A setter focuses an inspection camera by turning a vertical screw that moves it 1.5 mm a turn, and wants to place it within 0.02 mm by feel. The part he turns sits on the screw's 8 mm journal, which stands 22 mm out of a fixed plate and has a flat along nearly all of that length. Two screw heads, 8.5 mm across and 5 mm high, stand on the same plate with their centres 17 mm from the journal's axis, and must be passed freely. The torque is small: camera and carriage weigh about 1 kg. The screw's collar lies behind the plate and only keeps it from coming out. Where the part sits on top, as at five cameras of six, its end therefore rests on the plate and carries camera, carriage and screw, about 11 N. Yearly need: 240.

Fine feel calls for a large rim. At 56 mm diameter the circumference is 176 mm, so 0.02 mm of camera height is 0.02 / 1.5 x 176 = 2.3 mm at the fingers, which is easy to judge.

The part is round throughout, so it is turned from 6061-T6 bar in one piece. A 20 mm hub, 13 mm long, carries a rim 12 mm thick. The screw heads reach in to 12.8 mm from the axis: the 10 mm hub radius passes inside them, and the rim runs 8 mm above them.

The bore is 8 mm right through. One M4 set screw enters the hub 6 mm from its end and bears on the journal's flat. There a key reaches it from the side, under the rim. It also keeps the screw from dropping: tightened to 1 N m it presses with about 1 / (0.2 x 0.004) = 1250 N, and at a friction of 0.15 its point alone holds 190 N against the 11 N. It is tightened with 0.1 mm of end play, so that the wheel turns freely; the weight keeps that play to one side. Outer corners have 1 mm chamfers for the hand.

The part in build123d (millimetres):

```python
"""Handwheel."""

from build123d import *

X = Vector(1, 0, 0)
Z = Vector(0, 0, 1)


def drill(points, way, d, depth, mode=Mode.SUBTRACT):
    """Holes that enter at the points and run along way."""
    with Locations([Plane(Vector(p), z_dir=way).location for p in points]):
        Cylinder(d / 2, depth, align=(Align.CENTER, Align.CENTER, Align.MIN), mode=mode)


def turned(profile, mode=Mode.ADD):
    """A closed profile of (radius, z), revolved about z."""
    with BuildSketch(Plane.XZ) as half:
        Polygon(*profile, align=None)
    revolve(half.sketch, Axis.Z, mode=mode)


def steps(start, *lands, edge=0.5):
    """The outside of a solid shaft from z = start through lands of (diameter, end z), each outer corner chamfered."""
    radii, profile, z = [0, *[d / 2 for d, _ in lands], 0], [(0, start)], start
    for k, (_, end) in enumerate(lands, 1):
        r = radii[k]
        profile += [(r - edge, z), (r, z + edge)] if r > radii[k - 1] + edge else [(r, z)]
        profile += [(r, end - edge), (r - edge, end)] if r > radii[k + 1] + edge else [(r, end)]
        z = end
    return profile + [(0, z)]


JOURNAL, WHEEL_HUB, WHEEL_L, SET_SCREW_Z = 8, (20, 13), 25, 6


def wheel(diameter):
    turned(steps(0, WHEEL_HUB, (diameter, WHEEL_L), edge=1))
    drill([(0, 0, 0)], Z, JOURNAL, WHEEL_L)
    drill([(WHEEL_HUB[0] / 2, 0, SET_SCREW_Z)], -X, 4, WHEEL_HUB[0] / 2)


with BuildPart() as hand:
    wheel(56)

result = hand.part
```
